The leaf is the hinged plate on the back of a phone clamp. The clamp tilts on it by 60°, and swung open off the stand it props the clamp on a table.

Datum: the roll axis where it meets the clamp's back. Depth counts away from the phone, height toward the tilt pin.

- Steel roll pivot on the axis: head 7 x 1.2 at depth 0, stem 4, pointing away from the phone. It pulls with 150 N and must not turn.
- A 13 mm round friction face bears at depth 2.9.
- Tilt pin: coiled spring pin 2 x 26 at height 15, depth 0.7. It stays fast in the leaf and turns in the clamp.
- Clamp: ribs 8.2 each side of the centre, from −31.5 up; cheeks 6.4 each side, from 12.4 to 20.2. Its back is open between 10.5 and 17.4 and solid above that. Behind the leaf it has an hourglass hollow, 7.2 each side, from −9.2 to 1.2.
- Load: 0.12 N m about the tilt pin.
- 200,000 a year.

With the pivot's head flush at the clamp's back and the friction face at 2.9, the plate's thickness is settled: 2.9 mm, of which 1.7 lies over the head. The pivot's pull spreads over 24.5 mm² of plastic, about 6 MPa. ABS is moulded round the pivot, so nothing has to be fastened in so thin a plate.

A plain round head and stem would let the pivot turn: friction under the head holds about 0.13 N m (150 N x 0.3 x 2.8 mm), while the M2 screw in its end is tightened with about 0.2 N m or more. So the pivot's designer is asked for a straight knurl on the head's rim, of 0.5 pitch, 0.18 deep and 7 mm over its crests. The leaf is drawn to suit, with 44 ridges of ABS that fill the grooves. At their roots they have about 11 mm² (44 x 0.35 x 0.7 mm). Even without the friction, 0.2 N m at 3.5 mm radius is 57 N, which shears them with about 5 MPa; ABS stands about 20.

The leaf is 16 wide and runs 0.2 mm clear of each rib. It is gated at its free tip, where a stub can't rub on them. At the pin it narrows to 12.6 to fit between the cheeks. The 1.96 hole grips the coiled pin.

Past the pin, a heel is cut at 60°. When the clamp is fully tilted, the heel lies flat on the solid part of its back, from about 17.4 to 18.7 high, and stops it. Shut, the plate lies against the back wherever that is not open or hollow. Across the pivot's head, 0.12 N m gives about 10 MPa.

CAD program (build123d, mm):

```python
"""Leaf. The hinged leaf on the clamp's back; opened, it props the clamp as a small stand."""

import math
from build123d import *

disc_spring_free = 0.51
disc_spring_set = 0.12
stack_count = 5
shim_t = 0.3
stack_h = stack_count * (disc_spring_free - disc_spring_set)
journal_d = 4
pivot_neck_d = 3.1
pivot_head_t = 1.2
pivot_cone = 0.45
pivot_relief = 0.4  # the neck runs on under the shim, so the stack bears on the plastic and never on the pivot's shoulder
pivot_screw_d = 2
pivot_screw_pitch = 0.4
pivot_tap = 4.7
pivot_drill = 5.5
arm_y = 32
roll_seat = 2.9
roll_head_d = 7
knurl_pitch = 0.5  # straight knurl on the roll pivot's head, 7 over its crests; the ABS fills it
clamp_y = 40
tilt_pin_d = 2
pin_grip = 0.04
tilt_y, tilt_z, tilt_r, tilt_range, leaf_half, leaf_end, eye_half, heel_len = -0.7, 15, 2.2, 60, 8, -29, 6.3, 3.7
ADD = Mode.ADD
CUT = Mode.SUBTRACT
ON_PLANE = (Align.CENTER, Align.CENTER, Align.MIN)


def tan(degrees):
    return math.tan(math.radians(degrees))


def level(z):
    """Sketch plane (x, y); it extrudes up."""
    return Plane.XY.offset(z)


def front(y):
    """Sketch plane (x, z); it extrudes toward -y."""
    return Plane.XZ.offset(-y)


def side(x):
    """Sketch plane (y, z); it extrudes toward +x."""
    return Plane.YZ.offset(x)


def outline(plane, *corners):
    """A polygon; a third number rounds that corner."""
    with BuildSketch(plane) as s:
        Polygon(*(c[:2] for c in corners), align=None)
        for u, v, r in (c for c in corners if len(c) == 3):
            fillet(s.vertices().sort_by_distance((u, v, 0))[0], r)
    return s.sketch


def panel(plane, u0, u1, v0, v1, r=0):
    """A rectangle between these limits, with corners of radius r."""
    with BuildSketch(plane) as s:
        with Locations(((u0 + u1) / 2, (v0 + v1) / 2)):
            Rectangle(abs(u1 - u0), abs(v1 - v0))
        if r:
            fillet(s.vertices(), r)
    return s.sketch


def posts(plane, d, height, spots=((0, 0),), taper=0, mode=ADD):
    """Round bosses or holes on a plane; a negative height runs the other way."""
    for u, v in spots:
        seat = Plane(plane.from_local_coords((u, v)), x_dir=plane.x_dir, z_dir=plane.z_dir * math.copysign(1, height))
        with Locations(seat):
            if taper:
                Cone(d / 2, d / 2 - abs(height) * tan(taper), abs(height), align=ON_PLANE, mode=mode)
            else:
                Cylinder(d / 2, abs(height), align=ON_PLANE, mode=mode)


def holes(plane, d, depth, spots=((0, 0),), taper=0):
    posts(plane, d, depth, spots, taper, CUT)


def spin(*corners, mode=ADD):
    """Revolves a section (radius, z) about z."""
    revolve(outline(Plane.XZ, *corners), Axis.Z, mode=mode)


def make_pivot(head_d, seat):
    """It stands on its head; the spring stack's shim lies at the seat's height."""
    r, neck, shoulder, top = journal_d / 2, pivot_neck_d / 2, seat - pivot_relief, seat + shim_t + stack_h
    with BuildPart() as part:
        spin((0, 0), (head_d / 2, 0, 0.25), (head_d / 2, pivot_head_t, 0.25), (r, pivot_head_t, 0.2), (r, shoulder - pivot_cone), (neck, shoulder), (neck, top), (0, top))
        holes(level(top), pivot_screw_d, -pivot_tap)
        holes(level(top), pivot_screw_d - pivot_screw_pitch, -pivot_drill)
    return part.part


roll_pivot_seat = clamp_y - arm_y - roll_seat


def make_roll_pivot():
    """The knurl round its head's rim keeps it from turning in the leaf."""
    count = round(math.pi * roll_head_d / knurl_pitch)
    with BuildPart() as part:
        add(make_pivot(roll_head_d, roll_pivot_seat))
        with BuildSketch(level(-1)) as grooves:
            with PolarLocations(roll_head_d / 2, count, 180 / count):
                Rectangle(knurl_pitch / 2, knurl_pitch / 2, rotation=45)
        extrude(grooves.sketch, pivot_head_t + 2, mode=CUT)
    return part.part


outer = tilt_y - tilt_r
s, c = math.sin(math.radians(tilt_range)), math.cos(math.radians(tilt_range))
stand_off = -tilt_y - 0.02
heel = lambda run: (tilt_y + stand_off * c - run * s, tilt_z + stand_off * s + run * c)
with BuildPart() as part:
    with BuildSketch(side(0)) as profile:
        Polygon((0, tilt_z), (0, leaf_end + 1.6), (-1.2, leaf_end), (outer + 0.8, leaf_end), (outer, leaf_end + 2), (outer, tilt_z - 1.5),
                (heel(heel_len)[0], tilt_z + 1.4), heel(heel_len), heel(0), align=None)
        with Locations((tilt_y, tilt_z)):
            Circle(tilt_r - 0.02)
    extrude(profile.sketch, leaf_half, both=True)
    for x in (-1, 1):
        extrude(panel(front(3), x * eye_half, x * (leaf_half + 1), tilt_z - 3.4, tilt_z + 5), 8, mode=CUT)
    with Locations(front(0)):
        add(make_roll_pivot(), mode=CUT)
    holes(front(0), pivot_neck_d, -outer)
    holes(side(-leaf_half), tilt_pin_d - pin_grip, 2 * leaf_half, [(tilt_y, tilt_z)])

result = part.part
```
